Beside each chain sheave on a forklift's free-lift cylinder, this part leads a hydraulic hose and an electric lead over the top as the forks rise at 0.25 m/s. Measured along the shaft from its middle, it turns on a fixed steel sleeve 48 mm in diameter that runs from 93 to 141 mm, where a 56 mm end washer sits; the chain sheave's flange ends at 92 mm and its 78 mm boss at 95 mm. The 16 mm hose runs at 105 mm with its strands 140 mm apart and may not bend tighter than 51 mm inside, the 10 mm lead runs at 127 mm and needs 75 mm to its middle, and 300 are needed a year.

Hose and lead pull lightly and the part turns slowly, so it needs no rolling bearing. Acetal runs dry on the steel sleeve with a bore of 48.16 mm, and it is kind to the jackets of hose and lead.

Each line gets its own tread. The hose's is 62 mm in radius, which puts its middle at 70 mm for strands 140 mm apart and stays above the 51 mm limit. The lead's is 70 mm, which puts its middle at the 75 mm that it needs. The grooves are 1 mm wider than their lines. The rim is 80 mm in radius, so neither line stands out of its groove.

The body is 47 mm wide, 0.5 mm short of the sleeve at each end, so the washer clamps the sleeve and not the plastic. A recess 2 mm deep and 82 mm across clears the chain sheave's boss.

All of it is round, so it is turned from bar. The same sheave fits both sides; a line that is absent leaves its groove empty.

CAD program (build123d, mm):

```python
"""Hose sheave."""

from build123d import *

def pair(size, middle=0):
    return (middle + size, middle - size)


STACK_HALF = 141
SHEAVE_BEARING_W = 38
SHEAVE_BOSS_D = 78
SLEEVE_D = 48
CHAIN_X = 74
HOSE_D = 16
HOSE_X = (105, 127)
BUS_D = 10  # the handler's lead, made for cable chains: it bends to 7.5 diameters
FREE_R = 70
FREE_BUS_R = 7.5 * BUS_D
SLEEVE_X = CHAIN_X + SHEAVE_BEARING_W / 2


def outline(*corners, mode=Mode.ADD):
    """A closed outline in the open sketch; a third number rounds that corner."""
    face = Face(Wire.make_polygon([c[:2] for c in corners]))
    face = face if face.normal_at().Z > 0 else -face
    for u, v, radius in (c for c in corners if len(c) == 3 and c[2]):
        face = face.fillet_2d(radius, [face.vertices().sort_by_distance((u, v, 0))[0]])
    add(face, mode=mode)


def turned(*corners, mode=Mode.ADD):
    """A profile of (radius, z) corners revolved about z."""
    with BuildSketch(Plane.XZ) as profile:
        outline(*corners)
    revolve(profile.sketch, Axis.Z, mode=mode)


def hose_sheave(rim, *lines):
    """Drawn at its distance from the middle of the shaft; the recess clears the chain sheave's lip. lines: diameter and bend radius in each groove."""
    near, far, hole, recess = SLEEVE_X + 0.5, STACK_HALF - 0.5, SLEEVE_D / 2 + 0.08, SHEAVE_BOSS_D / 2 + 2
    grooves = [corner for x, (d, r) in zip(HOSE_X, lines) for a, b in [pair(-d / 2 - 0.5, x)] for corner in ((rim, a), (r - d / 2, a), (r - d / 2, b), (rim, b))]
    with BuildPart() as part:
        turned((recess, near), (rim, near), *grooves, (rim, far), (hole + 0.5, far), (hole, far - 0.5), (hole, near + 2.5), (hole + 0.5, near + 2), (recess, near + 2))
    return part.part


result = hose_sheave(FREE_BUS_R + BUS_D / 2, (HOSE_D, FREE_R), (BUS_D, FREE_BUS_R))
```
